- Frame of a hobby servo: holds motor, position sensor and gear pins in line. 200,000 a year.
- Datum: centre of the servo's base, x toward the output, z up. All in mm.
- Cover joins at z 3.0, gear housing at z 24.0. Outside within 41 × 21. Four 2 mm screws pass at (±17.8, ±7.65).
- Motor, x −10.2: 17.0 can, face at z 19.3, 5.0 boss, 3.5 pinion up to z 23.5. Holes in its face: 1.6 at y ±5.0, 1.8 at radius 6.0 and −45°.
- Potentiometer, x 10.2: 13.0 body, 5.5 deep, face at z 20.4, 3.0 shaft upward. On its face: 4.0 bush, 3.0 high, and 1.5 peg, 1.0 high, at x 15.4. A 2 × 5 screw at (2.67, 4.35) clamps its back with a 6.0 head.
- Two 1.5 pins: x −1.2, foot at z 19.3; x −10.2, foot at z 25.3.
- Gears rest at z 21.9 (x −1.2), 27.6 (x −10.2) and 24.4 (x 10.2, bore 5.48).
- The first is 15.7 across, 1.0 thick, and meshes with the motor pinion. The second, over the motor, is a hollow drum, 7.6 inside, that hangs down round its seat to z 23.3.
- Board's upper face at z 3.5. Lead's neck, 5.8 × 4.4, in the +x wall from z 3.0.
- Side loads: 25 N at the first pin's foot, 60 N from the output gear.

Every centre distance depends on this piece, so I mould it as one: a ring with a 1.2 mm deck across it, open above and below. PA6-GF30 keeps the pin sockets stiff. The walls are 1.3 mm with 0.75° of draft outside.

The pin over the motor needs a floor above the pinion. A tower with a 1.3 mm roof bridges it, cut open toward the first gear. The sockets are 0.015 mm under the pins, so these stand upright during assembly. At 25 N the first socket sees 25 / (2.25 × 1.5) = 7 MPa.

The output gear runs on a hollow 5.4 mm boss, 2.4 mm high, with the sensor's shaft passing through. A flat on the boss's base lets the first gear pass as it slides in under the tower.

Two pegs and a third key peg locate the motor one way round. The long screw holes are cored from both ends, so their draft narrows them less.

The part in FreeCAD (millimetres):

```python
"""Middle case."""

import math
import FreeCAD as App
import Part
from FreeCAD import Vector

LENGTH = 40.6
WIDTH = 20.3
CORNER_R, ROOM_CORNER_R = 1.3, 0.6
DRAFT, SIDE_DRAFT = 0.6, 0.75
WALL = 1.3
ROOT_R = 0.3  # inside corners of the mouldings
LOWER_SEAM = 3.0
UPPER_SEAM = 24.0
EDGE_BREAK = 0.15
LAP_W, LAP_H, LAP_PLAY = 0.6, 0.7, 0.08  # lapped seams
SEAM_INSET = (UPPER_SEAM - LOWER_SEAM) * math.tan(math.radians(SIDE_DRAFT))
LEAD_IN, SMALL_LEAD_IN = 0.3, 0.2
SEAT_PLAY = 0.12  # on the diameter of pilots
END_ROOM = 0.2  # beyond what must not bottom
SCREW_INSET = 2.5
SCREW_X, SCREW_Y = LENGTH / 2 - SCREW_INSET, WIDTH / 2 - SCREW_INSET
SCREW_CLEAR = 2.35
SCREW_PILOT = 1.7
CORES_MEET = (LOWER_SEAM + UPPER_SEAM) / 2 + LAP_H  # the long screw holes narrow toward this height
POST_R = 1.9  # corner posts round the screws
FLOOR = 1.1
MODULE_1, PINION_1, WHEEL_1 = 0.3, 9, 51  # no finer than the finest hob
MODULE_4, PINION_4, WHEEL_4 = 0.6, 11, 27
FACE_1, FACE_2 = 1.0, 1.4
OUTPUT_X = 10.2
MIDDLE_X = OUTPUT_X - MODULE_4 * (PINION_4 + WHEEL_4) / 2
MOTOR_X = MIDDLE_X - MODULE_1 * (PINION_1 + WHEEL_1) / 2  # the end pin stands over the motor
DECK_UNDER, DECK_TOP = 20.4, 21.6
END_PLAY, WHEEL_GAP = 0.3, 0.4  # of each stack of gears, and between wheels that overlap
GEAR_1_Z = DECK_TOP + END_PLAY
GEAR_2_Z = GEAR_1_Z + FACE_1 + WHEEL_GAP
GEAR_3_Z = GEAR_2_Z + FACE_2 + WHEEL_GAP
PIN_D, LONG_PIN, SHORT_PIN, PIN_TOP = 1.5, 15.8, 9.8, 35.1  # needle rollers
LOWER_SOCKET = PIN_D - 0.015
PIN_BOSS_R = 1.8
TOWER_R, TOWER_CUT, TOWER_ROOF, TOWER_ROOF_T, TOWER_TOP = 3.4, 0.8, 24.0, 1.3, 27.6
FOOT_H = 0.7
OUTPUT_Z = GEAR_3_Z - FOOT_H  # on the shoulder of the deck's boss
STUB_BASE_R, STUB_FLAT, STUB_D, STUB_H = 3.25, 2.8, 5.4, 2.4  # the flat lets gear 1 pass
DECK_RIB_W = 1.2
BOARD_Z, BOARD_T = 2.7, 0.8
BOARD_TOP = BOARD_Z + BOARD_T
BOARD_RIBS, BOARD_RIB_T, BOARD_RIB_Y = (3.0, 13.0), 1.4, 7.4
MOTOR_D, MOTOR_L = 17.0, 15.8  # without its bearing bosses
MOTOR_FACE = BOARD_TOP + MOTOR_L
MOTOR_BOSS_D = 5.0
MOTOR_HOLE_Y = 5.0
MOTOR_PEG_D = 1.4
MOTOR_PEG_TIP = 1.2
MOTOR_PEG_H = 1.0
PEG_RIB_W = 2.2
KEY_R = 6.0
KEY_ANGLE = -45
CRADLE_H, CRADLE_T, CRADLE_ARC_W, CRADLE_PAD_W = 10.0, 1.2, 11.0, 4.0
POT_H = 5.5
POT_BUSH_D = 4.0
POT_BUSH_H = 3.0
POT_SHAFT_D = 3.0
POT_PEG_X = 5.2
POT_PEG_D = 1.5
POT_SEAT_D, POT_RING_D, POT_RING_H, POT_BOSS_R = 13.3, 15.4, 4.0, 2.1
POT_SCREW_R = 8.7
POT_SCREW_ANGLE = 150
POT_SCREW_AT = (OUTPUT_X + POT_SCREW_R * math.cos(math.radians(POT_SCREW_ANGLE)), POT_SCREW_R * math.sin(math.radians(POT_SCREW_ANGLE)))
POT_BACK = DECK_UNDER - POT_H
POT_BOSS_Z = POT_BACK + END_ROOM  # the screw's head reaches the body before the boss
NECK_W = 5.8
NECK_H = 4.4
SCREWS = [(sx * SCREW_X, sy * SCREW_Y) for sx in (-1, 1) for sy in (-1, 1)]


def lean(height):
    """How far a drafted side leans in over a height."""
    return abs(height) * math.tan(math.radians(DRAFT))


def rounded(z, corners):
    """A level wire with square corners, each given as x, y and its radius."""
    points = [Vector(x, y, z) for x, y, r in corners]
    count = len(points)
    arcs = []
    for i, p in enumerate(points):
        r = corners[i][2]
        u = (points[i - 1] - p).normalize()
        v = (points[(i + 1) % count] - p).normalize()
        arcs.append((p + u * r, p + (u + v) * (r * (1 - math.sqrt(0.5))), p + v * r))
    edges = []
    for i, arc in enumerate(arcs):
        edges.append(Part.Arc(*arc).toShape())
        edges.append(Part.LineSegment(arc[2], arcs[(i + 1) % count][0]).toShape())
    return Part.Wire(edges)


def outline(z, inset=0.0):
    """The case's plan at height z, set in from its widest line."""
    x, y, r = LENGTH / 2 - inset, WIDTH / 2 - inset, max(CORNER_R - inset, 0.4)
    return rounded(z, [(x, -y, r), (x, y, r), (-x, y, r), (-x, -y, r)])


def room(z, inset, post_r=POST_R, corner_r=ROOM_CORNER_R):
    """The plan inside the walls, between the corner posts."""
    x, y = LENGTH / 2 - inset, WIDTH / 2 - inset
    px, py = SCREW_X - post_r, SCREW_Y - post_r
    return rounded(z, [
        (x, -py, corner_r), (x, py, corner_r), (px, py, post_r),
        (px, y, corner_r), (-px, y, corner_r), (-px, py, post_r),
        (-x, py, corner_r), (-x, -py, corner_r), (-px, -py, post_r),
        (-px, -y, corner_r), (px, -y, corner_r), (px, -py, post_r),
    ])


def disc(z, r, height, x=0.0, y=0.0):
    return Part.makeCylinder(r, height, Vector(x, y, z))


def drafted_disc(z, r, height, x=0.0, y=0.0):
    """A disc drawn up (or down) by height, its side leaning in."""
    return Part.makeCone(r, r - lean(height), abs(height), Vector(x, y, z), Vector(0, 0, height))


def drafted_block(z, length, width, height, x, y):
    """A rectangle about x, y drawn up (or down) by height, its sides leaning in."""
    wires = []
    for level, inset in ((z, 0), (z + height, lean(height))):
        dx, dy = length / 2 - inset, width / 2 - inset
        wires.append(Part.makePolygon([
            Vector(x - dx, y - dy, level),
            Vector(x + dx, y - dy, level),
            Vector(x + dx, y + dy, level),
            Vector(x - dx, y + dy, level),
            Vector(x - dx, y - dy, level),
        ]))
    return Part.makeLoft(wires, True, True)


def edges_at(shape, z):
    """The edges that lie level at height z, at an end of the shape."""
    return [e for e in shape.Edges if abs(e.CenterOfMass.z - z) < 0.001]


def pocket(z, inset, height):
    """A drafted hollow from a level plan, rounded at its far end."""
    d = lean(height)
    far = room(z + height, inset + d, POST_R + d, ROOM_CORNER_R - d)
    hollow = Part.makeLoft([room(z, inset), far], True, True)
    return hollow.makeFillet(ROOT_R, edges_at(hollow, z + height))


def mouth(d, size, x, y, z):
    """A hole's lead-in: its wide end at height z, its narrow end below."""
    return Part.makeCone(d / 2, d / 2 + size, size, Vector(x, y, z - size))


def under_mouth(d, x, y, z, size=LEAD_IN):
    """The lead-in of a hole that is entered from below."""
    return Part.makeCone(d / 2 + size, d / 2, size, Vector(x, y, z))


lip_top, motor_r = UPPER_SEAM + LAP_H, (MOTOR_D + SEAT_PLAY) / 2

# shell and deck, with a lip above
case = Part.makeLoft([outline(LOWER_SEAM), outline(UPPER_SEAM, SEAM_INSET)], True, True)
case = case.makeChamfer(EDGE_BREAK, edges_at(case, UPPER_SEAM))
lip = Part.Face(outline(UPPER_SEAM, SEAM_INSET + LAP_W + LAP_PLAY)).extrude(Vector(0, 0, LAP_H))
lip = lip.makeChamfer(SMALL_LEAD_IN, edges_at(lip, lip_top))
case = case.fuse(lip).removeSplitter()
case = case.cut(pocket(lip_top, SEAM_INSET + WALL, DECK_TOP - lip_top))
case = case.cut(pocket(LOWER_SEAM, WALL, DECK_UNDER - LOWER_SEAM))

# ribs that hold the board down
rib_l = WIDTH / 2 - WALL / 2 - BOARD_RIB_Y
ribs = [
    drafted_block(DECK_UNDER, BOARD_RIB_T, rib_l, BOARD_TOP - DECK_UNDER, x, side * (BOARD_RIB_Y + rib_l / 2))
    for x in BOARD_RIBS for side in (-1, 1)
]
case = case.fuse(ribs).removeSplitter()

# rebate for the cover's lip, and the lead's notch
rebate = Part.Face(outline(LOWER_SEAM, LAP_W)).extrude(Vector(0, 0, LAP_H))
rebate = rebate.cut(Part.Face(room(LOWER_SEAM, WALL + LAP_PLAY, POST_R + LAP_PLAY)).extrude(Vector(0, 0, LAP_H)))
case = case.cut(rebate)
case = case.cut(Part.makeBox(4 * WALL, NECK_W, NECK_H, Vector(LENGTH / 2 - 2 * WALL, -NECK_W / 2, LOWER_SEAM)))

# motor cradle: an arc across the case and a pad on each of three walls
ring = drafted_disc(DECK_UNDER, motor_r + CRADLE_T, -CRADLE_H, MOTOR_X)
ring = ring.cut(Part.makeCone(motor_r, motor_r + lean(CRADLE_H), CRADLE_H, Vector(MOTOR_X, 0, DECK_UNDER), Vector(0, 0, -1)))
pads = [drafted_block(DECK_UNDER, motor_r, CRADLE_ARC_W, -CRADLE_H, MOTOR_X + motor_r, 0)]
for x, y in ((0, motor_r), (-motor_r, 0), (0, -motor_r)):
    pads.append(drafted_block(DECK_UNDER, CRADLE_PAD_W, CRADLE_PAD_W, -CRADLE_H, MOTOR_X + x, y))
case = case.fuse([ring.common(pad) for pad in pads]).removeSplitter()
# foot under the long pin's socket
foot_z = PIN_TOP - LONG_PIN - FLOOR
foot = disc(foot_z, PIN_BOSS_R, DECK_UNDER - foot_z, MIDDLE_X)
foot = foot.cut(disc(foot_z - 1, motor_r + CRADLE_T / 2, DECK_UNDER - foot_z + 2, MOTOR_X))
case = case.fuse(foot).removeSplitter()
case = case.cut(under_mouth(2 * motor_r, MOTOR_X, 0, DECK_UNDER - CRADLE_H))

# motor seat with its two pegs and the key peg, and the wall of the long pin's socket
seat_h = DECK_UNDER - MOTOR_FACE
seat = [disc(MOTOR_FACE, TOWER_R, seat_h, MOTOR_X), disc(MOTOR_FACE, PIN_BOSS_R, seat_h, MIDDLE_X)]
pegs = []
for r, angle in ((MOTOR_HOLE_Y, 90), (MOTOR_HOLE_Y, -90), (KEY_R, KEY_ANGLE)):
    turn = (Vector(MOTOR_X, 0, 0), Vector(0, 0, 1), angle)
    rib = Part.makeBox(r, PEG_RIB_W, seat_h, Vector(MOTOR_X, -PEG_RIB_W / 2, MOTOR_FACE))
    rib = rib.fuse(disc(MOTOR_FACE, PEG_RIB_W / 2, seat_h, MOTOR_X + r)).removeSplitter()
    seat.append(rib.rotated(*turn))
    peg = Part.makeCone(MOTOR_PEG_TIP / 2, MOTOR_PEG_D / 2, MOTOR_PEG_H, Vector(MOTOR_X + r, 0, MOTOR_FACE - MOTOR_PEG_H))
    pegs.append(peg.rotated(*turn))
case = case.fuse(seat).removeSplitter()
case = case.fuse(pegs).removeSplitter()

# tower over the motor pinion, open toward gear 1
case = case.fuse(drafted_disc(DECK_TOP, TOWER_R, TOWER_ROOF + TOWER_ROOF_T - DECK_TOP, MOTOR_X)).removeSplitter()
case = case.cut(Part.makeBox(TOWER_R, 2 * TOWER_R, 2 * TOWER_R, Vector(MOTOR_X + TOWER_CUT, -TOWER_R, DECK_TOP)))
# the bore that pilots the motor and rises into the tower
case = case.cut(drafted_disc(MOTOR_FACE, (MOTOR_BOSS_D + SEAT_PLAY) / 2, TOWER_ROOF - MOTOR_FACE, MOTOR_X))
case = case.fuse(drafted_disc(TOWER_ROOF, PIN_BOSS_R, TOWER_TOP - TOWER_ROOF, MOTOR_X)).removeSplitter()

# pin sockets
case = case.fuse(disc(DECK_TOP, PIN_BOSS_R, GEAR_1_Z - DECK_TOP, MIDDLE_X)).removeSplitter()
for x, top, length in ((MIDDLE_X, GEAR_1_Z, LONG_PIN), (MOTOR_X, TOWER_TOP, SHORT_PIN)):
    case = case.cut(disc(PIN_TOP - length, LOWER_SOCKET / 2, top - PIN_TOP + length, x))
    case = case.cut(mouth(LOWER_SOCKET, SMALL_LEAD_IN, x, 0, top))

# the output gear's lower journal, braced by a rib across the deck
case = case.fuse(drafted_disc(DECK_TOP, STUB_BASE_R, OUTPUT_Z - DECK_TOP, OUTPUT_X)).removeSplitter()
stub = disc(OUTPUT_Z, STUB_D / 2, STUB_H, OUTPUT_X)
stub = stub.makeChamfer(LEAD_IN, edges_at(stub, OUTPUT_Z + STUB_H))
case = case.fuse(stub).removeSplitter()
root = [e for e in case.Edges if type(e.Curve) is Part.Circle and abs(e.Curve.Radius - STUB_BASE_R) < 0.001]
case = case.makeFillet(ROOT_R, root)
case = case.cut(Part.makeBox(STUB_BASE_R, 2 * STUB_BASE_R, OUTPUT_Z - DECK_TOP, Vector(OUTPUT_X - STUB_FLAT - STUB_BASE_R, -STUB_BASE_R, DECK_TOP)))
case = case.fuse(Part.makeBox(DECK_RIB_W, WIDTH - 2 * WALL, LAP_H, Vector(OUTPUT_X - DECK_RIB_W / 2, WALL - WIDTH / 2, DECK_TOP))).removeSplitter()

# potentiometer seat: ring, screw boss, pilot and peg hole
case = case.fuse(drafted_disc(DECK_UNDER, POT_RING_D / 2, -POT_RING_H, OUTPUT_X)).removeSplitter()
case = case.fuse(drafted_disc(DECK_UNDER, POT_BOSS_R, POT_BOSS_Z - DECK_UNDER, *POT_SCREW_AT)).removeSplitter()
case = case.cut(drafted_disc(POT_BACK, POT_SEAT_D / 2, POT_H, OUTPUT_X))
case = case.cut(disc(DECK_UNDER, (POT_BUSH_D + SEAT_PLAY) / 2, POT_BUSH_H + END_ROOM, OUTPUT_X))
case = case.cut(disc(DECK_UNDER, POT_SHAFT_D / 2 + SEAT_PLAY, OUTPUT_Z + STUB_H - DECK_UNDER, OUTPUT_X))
case = case.cut(disc(DECK_UNDER, (POT_PEG_D + SEAT_PLAY) / 2, DECK_TOP - DECK_UNDER, OUTPUT_X + POT_PEG_X))
case = case.cut(disc(POT_BACK, SCREW_PILOT / 2, POT_H + END_ROOM, *POT_SCREW_AT))
for at, d in (((OUTPUT_X, 0, DECK_UNDER), POT_BUSH_D + SEAT_PLAY), ((MOTOR_X, 0, MOTOR_FACE), MOTOR_BOSS_D), ((*POT_SCREW_AT, POT_BOSS_Z), SCREW_PILOT)):
    case = case.cut(under_mouth(d, *at))

# screw holes, cored from both ends
core_h = lip_top - CORES_MEET
waist = SCREW_CLEAR / 2 - lean(core_h)
for x, y in SCREWS:
    case = case.cut(Part.makeCone(waist, SCREW_CLEAR / 2, core_h, Vector(x, y, CORES_MEET)))
    case = case.cut(Part.makeCone(SCREW_CLEAR / 2, waist, core_h, Vector(x, y, CORES_MEET - core_h)))

result = case.removeSplitter()
Part.show(result)
```
